Two tubes connect a burette's valve with the titrant bottle and the beaker. Design the valve end of such a tube, up to where its protective sleeve begins.

Distances run outward along the port's axis from the face of a sealing washer with a 1.5 mm hole.
- The end must seal on that washer and pass an M6 thread whose crests leave 4.9 mm.
- Behind it sits an O-ring, 2.5 mm bore and 1 mm cord, squeezed to 0.75 mm by a hollow screw. The screw has a 2.5 mm bore and runs from 1.25 to 16.5 mm.
- A cap then leads the tube straight up, on a line 23.5 mm out. The sleeve starts 18 mm above the port's axis.

It carries 25 mL in 40 s at up to 2 bar: dilute acids, alkalis and salts, 10 to 40 °C. Two per burette make 3,000 a year.

FEP is inert to the titrants and, unlike PTFE, flows when it melts, so its end can be flared and its bend set with heat.

- **Tube, 2.4 by 1.4 mm.** It slides through the 2.5 mm screw. The bore's 1.54 mm² passes 625 mm³/s at 0.4 m/s. At 2 bar the wall sees at most 0.2 × (1.2² + 0.7²) / (1.2² − 0.7²) = 0.41 MPa, at the bore.
- **Flare, 4.6 mm across and 0.5 thick.** It clears the thread's crests and backs the whole 4.5 mm O-ring. With the squeezed ring it fills the 1.25 mm below the screw.
- **Order.** The flare can't pass the screw's bore, so screw and ring go on first. The bend is held straight while the screw is tightened.
- **Bend, 6.5 mm radius.** Only 7 mm lies between the screw's end and the upright line. The bend uses nearly all of it and starts 0.5 mm beyond the screw, so the screw's edge doesn't press on the curve.
- **Upright part.** A straight 11.5 mm leads into the sleeve.

The part in FreeCAD (millimetres):

```python
"""Tube end. The flared end of a tube, as far as its sleeve.

z runs outward along the port's axis from the valve's middle, and y runs up.
The washer's face lies at z = 7.5.
"""

import FreeCAD as App
import Part
from FreeCAD import Vector

LOCK_NECK_X = 31
LOCK_TOP = 18
VALVE_HALF = 15
PORT_DEPTH = 8.5
TUBE_D, TUBE_BORE, TUBE_BEND, FLARE_D, FLARE_T, WASHER_T = 2.4, 1.4, 6.5, 4.6, 0.5, 1
PORT_X = VALVE_HALF - PORT_DEPTH


def tube(d, bore, length):
    return Part.makeCylinder(d / 2, length).cut(Part.makeCylinder(bore / 2, length))


TUBE_X = PORT_X + WASHER_T


def bent_rod(d, start):
    """A round rod out along z, round the bend and up along y.

    The names upright and level are given as if z stood up.
    """
    bend_z = LOCK_NECK_X - TUBE_BEND
    upright = Part.makeCylinder(d / 2, bend_z - start, Vector(0, 0, start))
    disc = Part.Face(Part.Wire(Part.makeCircle(d / 2, Vector(0, 0, bend_z))))
    bend = disc.revolve(Vector(0, TUBE_BEND, bend_z), Vector(-1, 0, 0), 90)
    level = Part.makeCylinder(
        d / 2, LOCK_TOP - TUBE_BEND, Vector(0, TUBE_BEND, LOCK_NECK_X), Vector(0, 1, 0)
    )
    return upright.multiFuse([bend, level])


def bent_tube(start):
    return bent_rod(TUBE_D, start).cut(bent_rod(TUBE_BORE, start))


# The flare is a collar around the tube
flare = tube(FLARE_D, TUBE_D, FLARE_T).translated(Vector(0, 0, TUBE_X))
end = bent_tube(TUBE_X).fuse(flare)

result = end
Part.show(result)
```
